This part encloses a servo motor's stator and carries its heat away; there is no fan. Its front face is z = 0, and its neighbours at both ends are 73 mm square.

The front shield enters with a 64 mm spigot and the rear shield, at z = 74, with a 66 mm one. Both are 4.8 mm long with O-rings. Four M5 bolts on a 56 mm square run from the rear shield to the front one.

The steel stack is 66.09 mm across and 40 mm long, and must sit at z = 17 to 57, pushed in from the rear. It must not turn or shift when hot. Its end windings are 62 mm across. A nose at the top, in front of the stack, sets the angle: 3 mm long, R5.8, centred 26.9 mm above the axis.

Copper loss is about 34 W. Units stand 85 mm apart and are hosed down. We make 1,500 a year.

The section is the same from end to end apart from its bores, so it is sawn from an extruded 6063 profile. The bolts' channels come with the profile, which saves drilling four holes 74 mm deep.

The outside is 73 mm square with corners bevelled by 7.5 mm, flush with both neighbours. The wall is 3.5 mm at the flats, and about 4 mm of metal stays on each side of a channel.

The stack is shrunk into a 66 mm bore with 0.09 mm of interference. When both warm by 60 K, the housing grows about 0.045 mm more than the steel, so half the grip remains. The front bore is 64 mm, which leaves a 1 mm shoulder at z = 17 to locate the stack. A small relief beside it lets the stack seat fully.

A 12 mm round notch, milled into the shoulder at the top, takes the nose with 0.2 mm of play. Both end seats are bored in one chucking, which keeps the rotor's bearings in line.

The model, in build123d:

```python
"""Stator housing."""

import math
from build123d import *

LEAD = 0.5  # lead-in chamfers
RELIEF_DEPTH = 0.25
CLEAR = {3: 3.4, 4: 4.5, 5: 5.5}  # ISO 273 medium
CORNER_R = 2
JOINT_SQUARE = 56  # the four M5 bolts from shield to shield
MOTOR, MOTOR_CORNER = 73, 7.5
TUBE_L = 74
TUBE_FRONT_BORE = 64
STATOR_D = 66
STACK_AT = 17
NOTCH_ANGLE = 90
NOTCH_AT = 26.9
NOTCH_D = 12
NOTCH_L = 4
TUBE_BORE = (0, [(TUBE_FRONT_BORE, STACK_AT, LEAD), (STATOR_D, TUBE_L, 0, LEAD)])
TUBE_RELIEF = (STATOR_D + 2 * RELIEF_DEPTH, STATOR_D, STACK_AT, STACK_AT + 1)


def tan(degrees):
    return math.tan(math.radians(degrees))


def polar(radius, degrees):
    return radius * math.cos(math.radians(degrees)), radius * math.sin(math.radians(degrees))


def corners(x, y=None):
    return [(a * x, b * (y or x)) for a, b in ((1, 1), (-1, 1), (-1, -1), (1, -1))]


JOINT_HOLES = corners(JOINT_SQUARE / 2)


def stepped(outline, inside=False):
    """The (radius, z) corners of a turned outline."""
    z, steps = outline
    points, way = [], 1 if inside else -1
    for d, to, *leads in steps:
        first, last = (*leads, 0, 0)[:2]
        for point in ((d / 2 + way * first, z), (d / 2, z + first), (d / 2, to - last), (d / 2 + way * last, to)):
            if not points or math.dist(point, points[-1]) > 1e-6:
                points.append(point)
        z = to
    return points


def section(*points):
    """A closed half section, to be revolved about z."""
    with BuildSketch(Plane.XZ) as sketch:
        with BuildLine():
            Polyline(*points, close=True)
        make_face()
    return sketch.sketch


def inside(outline):
    points = stepped(outline, inside=True)
    return section((0, points[0][1]), *points, (0, points[-1][1]))


def groove(floor, mouth, start, end):
    mouth += math.copysign(0.1, mouth - floor)
    return section((floor / 2, start), (mouth / 2, start), (mouth / 2, end), (floor / 2, end))


def square(width, corner, z=0, draft=0):
    """A square with bevelled corners; with draft its sides lean in from the parting at y = 0."""
    half = width / 2
    side = half - (half - corner) * tan(draft)
    upper = [(side, half - corner), (side - corner, half), (corner - side, half), (-side, half - corner)]
    with BuildSketch(Plane.XY.offset(z)) as sketch:
        Polygon(*[(half, 0)] * bool(draft), *upper, *[(-half, 0)] * bool(draft), *[(-x, -y) for x, y in upper], align=None)
        fillet(sketch.vertices().filter_by(lambda v: abs(v.Y) > 1), CORNER_R)
    return sketch.sketch


with BuildPart() as tube:
    extrude(square(MOTOR, MOTOR_CORNER), amount=TUBE_L)
    revolve(inside(TUBE_BORE), Axis.Z, mode=Mode.SUBTRACT)
    revolve(groove(*TUBE_RELIEF), Axis.Z, mode=Mode.SUBTRACT)
    with BuildSketch(Plane.XY.offset(STACK_AT + LEAD)):
        with Locations(polar(NOTCH_AT, NOTCH_ANGLE)):
            Circle(NOTCH_D / 2)
    extrude(amount=-NOTCH_L, mode=Mode.SUBTRACT)
    with BuildSketch():
        with Locations(*JOINT_HOLES):
            Circle(CLEAR[5] / 2)
    extrude(amount=TUBE_L, mode=Mode.SUBTRACT)

result = tube.part
```
